Each slot of a 230 V motor's stator needs a lining that keeps the winding off the steel.

- Slot, measured square to each of its two neighbouring teeth: shoe underside at 28 mm from the motor axis, bottom at 37.5 mm. Teeth are 7 mm wide and 30° apart; the mouth between the shoes is 2.5 mm.
- The stack is 46.2 mm long. At each end lies a 3 mm plastic plate with the same slot outline. Its outer edges along the teeth are bevelled 0.7 mm, and there the wire bends.
- Coils of 0.67 mm wire are wound in afterwards and press the lining outward. A separate wedge later closes the mouth.
- From wire to steel, round the lining's ends: 2.5 mm or more.
- It takes little room from the copper.
- Class F heat; potted in epoxy at the end.
- Twelve slots a motor, 36,000 linings a year.

Copper needs the room, so the lining is a film, 0.25 mm thick: polyester (PET) faced with aramid for class F. It is laser cut flat and creased hot over a form.

Five creases follow the slot: one under each shoe, one at the foot of each tooth, and one in the middle of the bottom, where two flats meet. They have an inner radius of 0.5 mm. The outer legs run along the undersides of the shoes to the edge of the mouth, which leaves a flat for the wedge to cover.

The length is 51.4 mm, so 2.6 mm stands out at each end. With the film's thickness, the way round the end is 2.6 + 0.25 = 2.85 mm. The ends stay within the 3 mm plates, and the wire leans them a little over the bevels.

Nothing in the slot stops the film lengthwise. A film of 50.8 mm, which ends where the bevels begin, has a way of only 2.55 mm, and a slip of 0.1 mm leaves 2.45 mm at one end, which misses the 2.5 mm. With 51.4 mm, slip and the stack's tolerance may take 0.35 mm. So the film is set midway with a gauge before winding, each end 0.4 mm below the face of its plate. It needs no fastening, since the coils trap it.

The model, in CadQuery:

```python
"""Slot liner."""

import math
import cadquery as cq

SHEET, SHEETS = 0.35, 132
STACK = SHEET * SHEETS
SLOTS = 12
STATOR_BORE = 52
TOOTH_W = 7
SHOE = 28
YOKE = 37.5
SLOT_MOUTH = 2.5
LINER_T, LINER_PROUD, LINER_BEND = 0.25, 2.6, 0.5  # set midway with a gauge before winding
HALF_SLOT = math.tan(math.pi / SLOTS)


def slot_corners():
    """Half a slot, seen with its tooth along x: mouth, shoe, root and the middle of the yoke."""
    mouth = SLOT_MOUTH / 2 / math.cos(math.pi / SLOTS)
    return [(STATOR_BORE / 2 - 2, (STATOR_BORE / 2 - 2) * HALF_SLOT - mouth), (SHOE, SHOE * HALF_SLOT - mouth), (SHOE, TOOTH_W / 2), (YOKE, TOOTH_W / 2), (YOKE, YOKE * HALF_SLOT)]


def liner_path():
    """The outer corners of a slot liner, with the slot's middle along x."""
    c, s = math.cos(math.pi / SLOTS), math.sin(math.pi / SLOTS)
    side = [(x * c + y * s, y * c - x * s) for x, y in slot_corners()[1:]]
    return side + [(x, -y) for x, y in side[-2::-1]]


def inner_path(path):
    """The inner corners of the liner, one thickness to the left of its outer path."""
    normals = [cq.Vector(y0 - y1, x1 - x0).normalized() for (x0, y0), (x1, y1) in zip(path, path[1:])]
    points = []
    for (x, y), a, b in zip(path, normals[:1] + normals, normals + normals[-1:]):
        shift = (a + b) * (LINER_T / (1 + a.dot(b)))
        points.append((x + shift.x, y + shift.y))
    return points


def bend(body, corners, radius):
    """Round the upright edges that stand on the given corners."""
    return (
        body.edges("|Z")
        .filter(lambda e: any(math.hypot(e.Center().x - x, e.Center().y - y) < 0.01 for x, y in corners))
        .fillet(radius)
    )


outer = liner_path()
inner = inner_path(outer)

liner = cq.Workplane("XY").polyline(outer + inner[::-1]).close().extrude(STACK + 2 * LINER_PROUD)
liner = bend(liner, outer[1:-1], LINER_BEND + LINER_T)
liner = bend(liner, inner[1:-1], LINER_BEND)

result = liner
```
